Behind a saddle that travels along a beam, a shelf reaches back over the beam and carries the drive. Datum: middle of the saddle's rear face; y points backward.

- The shelf is welded to that face. Two upright ribs, 10 mm thick, stand on it at x = ±85 and reach y = 420.
- The gearbox plate lies on top, held by M10 x 30 screws through 17 mm at x = ±55, y = 297.5 and 461.5. Pinion and screw heads hang below it, within 105 mm square about (0, 379.5).
- The pinion pushes sideways with up to 8.6 kN, where its teeth meet the rack at y = 409.5.
- Two M12 x 1 switches look down at x = ±40, y = 257.5.
- A lubricator stands on two M5 screws at (0, 54.5) and (0, 184.5). Its pipes run down the saddle's face within x = ±40, y = 0 to 22.
- A cable chain's anchor, 193 mm wide, is welded underneath at y = 599.5. The cables, 125 mm wide, rise beside it about x = -95.
- 30 a year.

Everything here stands on one flat plate, so it is laser cut from 15 mm S235, with its windows and notch made in the same cut. The threaded holes are drilled.

It is 340 mm wide and 699.5 mm long. The rear edge lies just beyond the chain's anchor, which ends at y = 696.

The pinion's push decides the strength. At the teeth, 409.5 mm from the saddle, 8.6 kN gives 3.52 kN·m in the plane of the plate. The weakest place is the welded edge, where an 84 mm notch lets the oil pipes down. It still has about 285 cm³ of section modulus, so the stress is 12.4 MPa. The ribs carry the weight.

The drive drops in from above through a 112 mm square window, and the cables rise through one of 80 x 141 mm. Both have rounded corners.

A thickness of 15 mm gives the gearbox's M10 screws 13 mm of thread without nuts, which nobody could reach over the beam. The switches screw into the plate too. The edges are chamfered 0.4 mm.

The model, in build123d:

```python
"""Saddle shelf. The saddle's rear face lies at y = -129.5 here, and the shelf's underside on z = 0."""

import math
from collections import namedtuple
from build123d import *

UP, DOWN = Vector(0, 0, 1), Vector(0, 0, -1)
FRONT = Vector(0, -1, 0)
SIDES = (-1, 1)
CUT = Mode.SUBTRACT
Section = namedtuple("Section", "w h wall")
Guide = namedtuple("Guide", "rail_w rail_h waist height gap block_w block_l steel_l holes thread")
Servo = namedtuple("Servo", "frame length flange pilot pcd screw shaft shaft_l key")
BallScrew = namedtuple("BallScrew", "d lead nut_d nut_l flange_d flange_t flats pcd screw angles journal journal_l end_d end_l "
                                    "bearing_d bearing_w groove_d clip_t coupling_d coupling_l bracket_w reach away toward motor")
GRIND = 0.5
SEAT_T = FLANGE_T = 25 - GRIND
PLATE_T = 20 - GRIND
PAD_T = 10 - GRIND
EDGE_BREAK = 0.4  # on cut edges that a hand meets, where the piece is too large to be tumbled
GUIDE_35 = Guide(34, 29, 25, 55, 7.5, 70, 112, 80, 50, 12)
GUIDE_30 = Guide(28, 26, 20.5, 45, 6, 60, 97, 70, 40, 10)
SERVO_Z = Servo(130, 230, 12, 110, 145, 8, 22, 55, None)
BUFFER_L = 60
OVERRUN, BRAKING = 20, 15  # to the buffer from the end of the working stroke, and from the limit switch; full speed stops in 9
COLUMN_Y = 150
BEAM_D = 400
BEAM_FACE = COLUMN_Y - BEAM_D / 2
MODULE = 2
PINION_TEETH = 30
RACK_Y = 280
PINION_Y = RACK_Y - MODULE * PINION_TEETH / 2
DRIVE_BOLTS = [(a * 55, b * 82) for a in SIDES for b in SIDES]
DOG_Y = 128
X_SENSOR_X = 40
SADDLE_Z = 1645
SADDLE_BACK = BEAM_FACE - SEAT_T - GUIDE_35.height
SADDLE_FACE = SADDLE_BACK - PLATE_T
POST = Section(100, 100, 8)
TOWER_TOP = 3350
MOTOR_PLATE_T = 20
Z_TRAVEL = 500 + OVERRUN  # each way
SHELF_HALF = 170
SHELF_T = 15
SHELF_BACK = 570
OILER_AT = (0, -10)
OILER_SCREW = 65
OIL_WAY = (84, 24)
X_CHAIN_W = 141
X_CHAIN_Y = 470
LOOM_X = -95
Z_BLOCK_TOP = SADDLE_FACE - POST.h - SEAT_T - GUIDE_30.height
RAM_RUNNER_T = 28 - GRIND
RAM_BACK = Z_BLOCK_TOP - RAM_RUNNER_T
SCREW_H = 51  # axis above the seat of the bearing blocks
Z_SCREW_Y = SADDLE_FACE - PAD_T - SCREW_H
THRUST_WALL = 10
NUT_BRACKET_T = 56
SWITCH_AT = BUFFER_L + BRAKING  # limit switch before the face of a bearing block
SCREW_Z = BallScrew(d=32, lead=10, nut_d=50, nut_l=90, flange_d=80, flange_t=12, flats=62, pcd=65, screw=8, angles=(0, 45, 135, 180, 225, 315),
                    journal=25, journal_l=65, end_d=20, end_l=30, bearing_d=52, bearing_w=15, groove_d=23.9, clip_t=1.2, coupling_d=56, coupling_l=64,
                    bracket_w=100, reach=Z_SCREW_Y - RAM_BACK, away=Z_TRAVEL, toward=Z_TRAVEL, motor=SERVO_Z)
Stations = namedtuple("Stations", "tail_shoulder tail thrust shoulder motor")


def stations(s):
    """Places along a ball screw, from the middle of its nut bracket toward the motor."""
    thrust, tail = s.toward + NUT_BRACKET_T / 2 + BUFFER_L, -s.away - NUT_BRACKET_T / 2 - BUFFER_L
    shoulder = thrust + THRUST_WALL
    return Stations(tail - 7, tail, thrust, shoulder, shoulder + s.journal_l + s.end_l + 8 + s.motor.shaft_l)


Z_NUT = TOWER_TOP + PLATE_T + MOTOR_PLATE_T - stations(SCREW_Z).motor
A_DROP = 487
ARM_WALL = 20
HEAD_SENSOR_R = 103
C_SENSOR_ANGLES = (-70, 70)
A_SENSOR_ANGLES = (-51, 161)


def both(half):
    return -half, half


def circle(pcd, angles):
    """Points on a bolt circle: so many, or at the given angles."""
    angles = [k * 360 / angles for k in range(angles)] if isinstance(angles, int) else angles
    return [(pcd / 2 * math.cos(math.radians(a)), pcd / 2 * math.sin(math.radians(a))) for a in angles]


def at_z(z, spots):
    return [(x, y, z) for x, y in spots]


def around(centre, spots):
    return [(centre[0] + u, centre[1] + v) for u, v in spots]


def facing(point, way):
    return Plane(point, z_dir=way).location


def mirrored(half):
    """A symmetric outline from its right half."""
    return [*half, *[(-p[0], *p[1:]) for p in half[::-1]]]


def outline(points):
    """A face from corners (u, v) or (u, v, radius)."""
    flat = [p[:2] for p in points]
    area = sum(a[0] * b[1] - a[1] * b[0] for a, b in zip(flat, flat[1:] + flat[:1]))
    face = Face(Wire.make_polygon(flat if area > 0 else flat[::-1]))
    for u, v, radius in (p for p in points if len(p) == 3):
        face = face.fillet_2d(radius, [face.vertices().sort_by_distance((u, v, 0))[0]])
    return face


def oblong(us, vs, *radius):
    return [(us[i], vs[k], *radius) for i, k in ((0, 0), (1, 0), (1, 1), (0, 1))]


def prism(plane, points, depth, mode=Mode.ADD):
    extrude(plane * outline(points), amount=depth, dir=plane.z_dir, mode=mode)


def bosses(points, way, d, length, mode=Mode.ADD):
    with Locations(*[facing(p, way) for p in points]):
        Cylinder(d / 2, length, align=(Align.CENTER, Align.CENTER, Align.MIN), mode=mode)


def holes(points, way, d, depth):
    bosses(points, way, d, depth, CUT)


def rims(piece, axis, ends=(0, -1)):
    """The edges of a piece's outermost faces along an axis."""
    levels = piece.faces().filter_by(axis).group_by(axis)
    return [edge for end in ends for face in levels[end] for edge in face.edges()]


def switch_spots(s):
    return [(0, stations(s).thrust - SWITCH_AT), (0, stations(s).tail + SWITCH_AT)]


SWITCH_HOLES = {  # M12 x 1: where, which way and how deep
    "Thrust pad": ([(0, -SWITCH_AT, 0)], DOWN, SEAT_T),
    "Tail pad": ([(0, SWITCH_AT, 0)], DOWN, SEAT_T),
    "Saddle plate": ([(x, 0, Z_NUT - SADDLE_Z + z) for x, z in switch_spots(SCREW_Z)], FRONT, PLATE_T),
    "Saddle shelf": ([(s * X_SENSOR_X, DOG_Y, 0) for s in SIDES], UP, SHELF_T),
    "Ram floor": ([(v, u, 0) for u, v in circle(2 * HEAD_SENSOR_R, C_SENSOR_ANGLES)], UP, FLANGE_T),
    "Head arm": ([(v, 0, u - A_DROP) for u, v in circle(2 * HEAD_SENSOR_R, A_SENSOR_ANGLES)], FRONT, ARM_WALL),
}


def switch_holes(piece):
    points, way, depth = SWITCH_HOLES[piece]
    holes(points, way, 12, depth)


with BuildPart() as shelf:
    prism(Plane.XY, mirrored([(SHELF_HALF, SADDLE_BACK), (SHELF_HALF, SHELF_BACK, 20)]), SHELF_T)
    prism(Plane((0, PINION_Y, 0)), oblong(both(56), both(56), 8), SHELF_T, CUT)  # the pinion and the gearbox's screws pass
    prism(Plane((0, SADDLE_BACK, 0)), oblong(both(OIL_WAY[0] / 2), both(OIL_WAY[1]), 8), SHELF_T, CUT)
    prism(Plane((LOOM_X, X_CHAIN_Y, 0)), oblong((-35, 45), both(X_CHAIN_W / 2), 12), SHELF_T, CUT)  # cable way
    chamfer(rims(shelf, Axis.Z), EDGE_BREAK)
    holes(at_z(0, around((0, PINION_Y), DRIVE_BOLTS)), UP, 10, SHELF_T)
    switch_holes("Saddle shelf")
    holes([(OILER_AT[0], OILER_AT[1] + s * OILER_SCREW, 0) for s in SIDES], UP, 5, SHELF_T)

result = shelf.part
```
